- An upright turning post carries a swing arm at its foot. The arm catches a panel if a crane's suction fails.
- Datum: the arm's flat top, on which the post stands.
- The post turns a quarter turn in two bushes with 80.6 mm bore, centred 1,483 and 2,523 mm up.
- From 2,544 to 2,624 mm a lever's hub surrounds it, with 80.3 mm bore. A 16 mm cross pin at 2,598 mm locks the two and carries the post with all that hangs on it, a caught panel too.
- A caught panel, with the guard's own weight, bends the post by 6.9 kN m from its foot up to the lower bush.
- Indoors, 72 a year.

The moment is the same all the way from the arm to the lower bush, so a constant section wastes nothing. The bushes ask for 80 mm outside. With an 8 mm wall, the section modulus is 29,700 mm³ and the stress 6.9e6 / 29,700 = 232 MPa. S355 has a third in hand. With a 5 mm wall it would be about 330 MPa, too close to yield.

I choose cold-drawn tube, since its outside is true enough to run in the bushes as it comes. It may be up to 80.35 mm, though, and the lever's hub has a bore of only 80.3 mm. So where a tube is over 80.2 mm, I have its top 80 mm dressed down to that before the hub goes on. The model shows a tube of just 80 mm, which needs no dressing. It is sawn to 2,624 mm, flush with the top of the lever's hub.

The only other feature is the 16 mm hole through both walls, 26 mm below the top. It lies above the upper bush, where a caught panel causes no bending, so it doesn't weaken the post where strength counts.

CAD program (CadQuery, mm):

```python
"""Guard post."""

import cadquery as cq

POST_D = 80  # cold-drawn; where a tube is over 80.2, its top HUB_L is dressed down to that for the lever's hub
POST_WALL = 8
SLEEVE_Z = 4180
SLEEVE_L = 1030
SLEEVE_END_T = 20
POST_BUSH_T = 6
HUB_Z = SLEEVE_Z + SLEEVE_L + SLEEVE_END_T + POST_BUSH_T
HUB_L = 80
HUB_PIN_D = 16
HUB_PIN_Z = 54
SWING_H = 80
SWING_Z = 2652
POST_Z = SWING_Z + SWING_H / 2
POST_L = HUB_Z + HUB_L - POST_Z

post = cq.Workplane("XY").circle(POST_D / 2).circle(POST_D / 2 - POST_WALL).extrude(POST_L)
hub_pin = (
    cq.Workplane("XZ", origin=(0, 0, POST_L - HUB_L + HUB_PIN_Z))
    .circle(HUB_PIN_D / 2)
    .extrude(POST_D, both=True)
)

result = post.cut(hub_pin)
```
